Could you draw the adjuster plate for the shoulder straps of our 1/32 ejection seat model? It represents a stitched fitting on the webbing, and its only work is to be seen.

It is glued flat on a strap 1.8 mm wide, and should look like a part gripping the strap, not like a patch on it. From its centre, the next buckle along the strap begins at 1.3 mm. The strap is flat there.

The stitching must survive a coat of paint. The finest marks that our shop can make are 0.3 mm wide and 0.04 mm deep, with 0.25 mm left plain to the plate's edge. Keep the plate to 0.2 mm thick or less, since it lies on top of other layers. 800 a year.

The plate is laser cut from 0.15 mm brass foil and stays flat. It is 2.1 mm wide, so it overhangs the 1.8 mm strap by 0.15 mm on each side and seems to grip it. Its length of 2 mm puts its edge 1 mm from the centre and leaves 0.3 mm to the next buckle, enough for the two to read as separate parts.

Stitching is six engraved marks in two rows of three, each 0.4 x 0.3 mm. The rows lie along the plate's sides with 0.25 mm of plain metal outside them. A pitch of 0.55 mm leaves 0.15 mm between marks, so each row looks like a dashed seam. At the plate's two ends, the rows leave 0.25 mm plain, just what the shop needs. Marks of 0.45 mm at a pitch of 0.6 mm would leave only 0.175 mm there, 0.075 mm too little. The marks are 0.04 mm deep, so thick paint would fill them and the coat must be thin. Corners are rounded to 0.3 mm.

The model, in CadQuery:

```python
"""Adjuster."""

import cadquery as cq

FOIL = 0.15  # of the harness; cut by laser, not etched
ETCH_W, ETCH_DEPTH = 0.3, 0.04  # relief engraved by laser, not half etched
BAR = 0.25
ADJUSTER_W, ADJUSTER_L, STITCH_L, STITCH_PITCH = 2.1, 2, 0.4, 0.55

result = (
    cq.Workplane("XY")
    .box(ADJUSTER_W, ADJUSTER_L, FOIL, centered=(True, True, False))
    .edges("|Z")
    .fillet(0.3)
    .faces(">Z")
    .workplane(origin=(0, 0, FOIL))
    .rarray(ADJUSTER_W - 2 * BAR - ETCH_W, STITCH_PITCH, 2, 3)
    .slot2D(STITCH_L, ETCH_W, 90)
    .cutBlind(-ETCH_DEPTH)
)
```
